A telescopic slide for a keyboard drawer is 650 long, but the rack offers only two uprights, one at the front and one at the rear. Bridge them on the right-hand side.

Datum: the slide's centreline at the rack's front face; y back, z up. The uprights stand at y = 3 to 33 and 862.5 to 892.5, and have M5 threads in their inner faces at y = 22.5 and 877.5, z = 29 and 48. The slide's back lies 3 mm inside that face. It has M4 threads at y = 40, 160 and 640, z = 0, and its screws come from the uprights' side, where nothing may stand proud. Keep between y = 3 and 897, and z = −25 and 65.

Worst load: 100 N on the drawer's front edge, 387 mm ahead of the rack's face, all on this side. Twelve a year.

The 3 mm between upright and slide set the thickness, so this is a flat plate on edge: 5052 sheet, 886 x 78 x 3, laser-cut and powder-coated. It runs from y = 6 to 892.

The slide's three M4 screws are countersunk into the outer face, so they end flush with the uprights' plane. Four 5.5 mm holes at z = 29 and 48 meet the threads; their screw heads lie on the inner side, above the 36 mm high slide.

The drawer's edge lies 410 mm ahead of the front screws, so 100 N bends the plate with at most 41 N m, in its stiff direction. With two holes in the section the stress is about 17 MPa. The rear screws hold down 41 / 0.855 = 48 N.

Below the slide the plate reaches only to z = −20, enough to back it fully.

CAD program (FreeCAD, mm):

```python
"""Right slide bearer."""

import FreeCAD as App
import Part
from FreeCAD import Vector

CLEAR = {3: 3.4, 4: 4.5, 5: 5.5, 6: 6.6, 8: 9}
DEPTH = 900
CELL = 45
HALF = CELL / 2
REAR_Y = DEPTH - HALF
ROWS = (HALF, REAR_Y)
BEARER_T = 3
BEARER_SCREWS = [Vector(BEARER_T / 2, y, z) for y in ROWS for z in (29, 48)]
SLIDE_HOLES = (40, 160, 640)


def block(xs, ys, zs):
    """A box between limits."""
    return Part.makeBox(xs[1] - xs[0], ys[1] - ys[0], zs[1] - zs[0], Vector(xs[0], ys[0], zs[0]))


def countersunk_hole(point, out, r, sink_r, depth):
    """A hole from point against out, with a 90 degree countersink."""
    hole = Part.makeCylinder(r, depth, point, -out)
    sink = Part.makeCone(sink_r, r, sink_r - r, point, -out)
    return hole.fuse(sink)


side = 1

piece = block((-BEARER_T / 2, BEARER_T / 2), (6, DEPTH - 8), (-20, 58))
for y in SLIDE_HOLES:
    piece = piece.cut(countersunk_hole(Vector(side * BEARER_T / 2, y, 0), Vector(side, 0, 0), CLEAR[4] / 2, 4.48, BEARER_T))
for screw in BEARER_SCREWS:
    piece = piece.cut(Part.makeCylinder(CLEAR[5] / 2, BEARER_T, screw, Vector(-1, 0, 0)))

result = piece.removeSplitter()
Part.show(result)
```
